- Top panel of the front housing on a cleanroom vehicle; it carries the operator's controls.
- Datum: middle of the straight back edge. The panel falls 7 degrees toward the nose; distances to the controls run down the slope, with right and left as seen facing forward.
- Housing walls below, in plan: back 900 mm wide, cheeks 203 mm deep, front wall bowed to 250 mm at the middle. The back corners have a 3 mm outside radius.
- Touchscreen: centred at 154 mm; body 114 x 172 mm, bezel 128 x 186 mm, long side across, like the tray's and the pane's.
- Sunken button tray: 64 x 150 mm inside, centred at 154 mm and 246 mm to the right; joined from below.
- Radio antenna: 30 x 110 mm, under a plastic pane of 66 x 188 mm centred at 66 mm and 188 mm to the left.
- Loads: hands pressing screen and buttons. Wiped down often.
- 20 a year.

The panel is flat, so its shape is all in the outline, and laser cutting suits 20 a year. I use 1.5 mm DC01, welded to the housing walls and powder coated with them, which leaves no open joint to collect dirt.

As the panel slopes, a plan outline would come out short. I stretch it by 1/cos 7°, so the nose lies 251.9 mm from the back edge instead of 250 mm.

There are three openings. The screen's is 115 x 173 mm: 0.5 mm of play round the body, with 6.5 mm of bezel lapping over each edge. The tray's opening equals its inside, 64 x 150 mm, so the tray's walls meet the panel from below and the edge runs straight down into it. Steel would screen the antenna, so the third opening is 46 x 168 mm; it leaves the pane a 10 mm rim for bonding. At least 17 mm of sheet remains between openings.

The model, in CadQuery:

```python
"""Front top, in the vehicle's frame: the datum, the middle of the back edge, lies at (-300, 0, 300).

The nose points to -x, and right as seen facing forward is +y.
"""

import math
import cadquery as cq

BEND_R = {1: 1, 1.5: 1.5, 2: 2, 3: 4, 4: 5}  # inside radius for each sheet thickness
SHELL = 1.5
BODY_X = 300
BODY_Y = 450
HOUSING_X, HOUSING_NOSE, HOUSING_TOP, HOUSING_SLOPE = 503, 550, 300, 7
SCREEN_U = -154
SCREEN_BODY = (114, 172, 32)
BUTTON_U = -154
WELL_Y = 246
WELL = (64, 150)
WINDOW_U, WINDOW_Y, WINDOW = -66, -188, (66, 188)
TILT = math.radians(HOUSING_SLOPE)
SLOPE = cq.Plane(
    origin=(-BODY_X, 0, HOUSING_TOP),
    xDir=(math.cos(TILT), 0, math.sin(TILT)),
    normal=(-math.sin(TILT), 0, math.cos(TILT)),
)  # the housing's top face


def pad(size, spot, r):
    """Rounded rectangle about its centre."""
    return cq.Sketch().push([spot]).rect(*size).reset().vertices().fillet(r).reset()


def bowed(plane, stretch=1):
    """Plan of a housing, from its back at u = 0; stretch lays it on the sloped top."""
    corner, nose, r = (BODY_X - HOUSING_X) * stretch, (BODY_X - HOUSING_NOSE) * stretch, BEND_R[SHELL] + SHELL
    return (
        cq.Workplane(plane)
        .moveTo(corner, -BODY_Y)
        .lineTo(-r, -BODY_Y)
        .tangentArcPoint((0, -BODY_Y + r), relative=False)
        .lineTo(0, BODY_Y - r)
        .tangentArcPoint((-r, BODY_Y), relative=False)
        .lineTo(corner, BODY_Y)
        .threePointArc((nose, 0), (corner, -BODY_Y))
        .close()
    )


STRETCH = 1 / math.cos(TILT)

openings = (
    cq.Workplane(SLOPE)
    .placeSketch(
        pad((SCREEN_BODY[0] + 1, SCREEN_BODY[1] + 1), (SCREEN_U, 0), 2),
        pad((WINDOW[0] - 20, WINDOW[1] - 20), (WINDOW_U, WINDOW_Y), 4),
        pad(WELL, (BUTTON_U, WELL_Y), 3),
    )
    .extrude(-SHELL)
)

result = bowed(SLOPE, STRETCH).extrude(-SHELL).cut(openings)
```
